This part closes the hub of a folding hexacopter from above and carries the battery deck. Take the hub's centre as datum, with x along one arm, arms every 60° and the craft's front toward -y.
- Six arm joints lie under it, each 32 mm wide and ending at radius 134. M3 screws enter them from above at radii 98 and 130, 13 mm either side of the arm's line.
- Six 6 mm spacers below, on the arm lines at radius 68, take M3 screws.
- Four 6 mm deck posts stand on top at x ±86, y ±40, screwed M3 from below.
- Full proof thrust pushes each joint inward with 450 N. The posts carry a 2 kg battery through 3 g landings.
- Users route cables from the hub to the top, tie them near the centre, and tie an aerial mast 100 mm ahead of or behind it.
- It works outdoors and should be light.
- Yearly need: 300.

The main loads run in the plate's own plane, so a thin sheet does: 2 mm phenolic laminate, drilled and routed.

The outline is a 244 mm disc with six 36 mm wide tabs out to radius 134, which cover the joints. Between the arms, kite windows from radius 39 to 86 take out weight and open the hub for cables. What stays is a spoke of about 27 mm on each arm's line.

Each spoke has a radial slot 8 mm wide and 39 mm long for more cables, which ends short of the spacer's screw. It leaves two webs of at least 9 mm: 450 / (2 × 9 × 2) = 12.5 MPa, low for this laminate.

Six 4 mm holes at radius 13 take cable ties, and two more at 100 mm fore and aft take the mast. The deck posts' holes lie outside the windows, in the solid rim, and tab roots are rounded to 4 mm.

CAD program (CadQuery, mm):

```python
"""Top plate."""

from math import cos, radians, sin
import cadquery as cq

ARMS = 6
M3_CLEAR = 3.4
PLATE_T = 2
PLATE_D = 244
TAB_R, TAB_W, TAB_CORNER = 134, 36, 2
JOINT_SCREW_R, JOINT_SCREW_Y = (98, 130), 13
POST_R = 68
TOP_KITE, KITE_CORNER = [(39, 7), (68, 23), (86, 14)], 4  # half windows: (radius, half width)
RAY_R, RAY_W = (25, 56), 8  # radial slots of the top plate, centre to centre
TIE_R, TIE_D, MAST_R = 13, 4, 100  # holes for cable ties and an aerial mast
DECK_POST_X, DECK_POST_Y = 86, 40
PITCH_ANGLE = 360 / ARMS


def turned(x, y, angle):
    """The point (x, y) turned about the origin."""
    a = radians(angle)
    return (x * cos(a) - y * sin(a), x * sin(a) + y * cos(a))


def around(points):
    """The points repeated at each arm."""
    return [turned(x, y, k * PITCH_ANGLE) for k in range(ARMS) for x, y in points]


def mirrored(x, y):
    return [(x, y), (-x, y), (-x, -y), (x, -y)]


def both_sides(half):
    """The corners of an outline that is symmetric about x, from those on its +y side."""
    return [(x, -y) for x, y in half if y] + half[::-1]


JOINT_HOLES = [(r, side * JOINT_SCREW_Y) for r in JOINT_SCREW_R for side in (1, -1)]
HUB_HOLES = around(JOINT_HOLES) + around([(POST_R, 0)])
DECK_HOLES = mirrored(DECK_POST_X, DECK_POST_Y)
TIE_HOLES = around([(TIE_R, 0)]) + [(0, MAST_R), (0, -MAST_R)]


def plate_blank():
    plate = cq.Workplane("XY").circle(PLATE_D / 2).extrude(PLATE_T)
    tabs = cq.Workplane("XY").rect(2 * TAB_R, TAB_W).extrude(PLATE_T).edges("|Z").fillet(TAB_CORNER)
    for k in range(ARMS // 2):
        plate = plate.union(tabs.rotate((0, 0, 0), (0, 0, 1), k * PITCH_ANGLE))
    return plate


def plate_window(half):
    """A window midway between the first two arms."""
    return (
        cq.Workplane("XY")
        .polyline(both_sides(half))
        .close()
        .extrude(PLATE_T)
        .edges("|Z")
        .fillet(KITE_CORNER)
        .rotate((0, 0, 0), (0, 0, 1), PITCH_ANGLE / 2)
    )


holes = [(M3_CLEAR, HUB_HOLES + DECK_HOLES), (TIE_D, TIE_HOLES)]

plate = plate_blank()
window = plate_window(TOP_KITE)
for k in range(ARMS):
    plate = plate.cut(window.rotate((0, 0, 0), (0, 0, 1), k * PITCH_ANGLE))

# a fresh workplane at the origin carries the slots and the holes
plate = (
    cq.Workplane("XY")
    .newObject(plate.vals())
    .polarArray(sum(RAY_R) / 2, 0, 360, ARMS)
    .slot2D(RAY_R[1] - RAY_R[0] + RAY_W, RAY_W)
    .cutThruAll()
)
for d, places in holes:
    plate = plate.pushPoints(places).circle(d / 2).cutThruAll()

result = plate
```
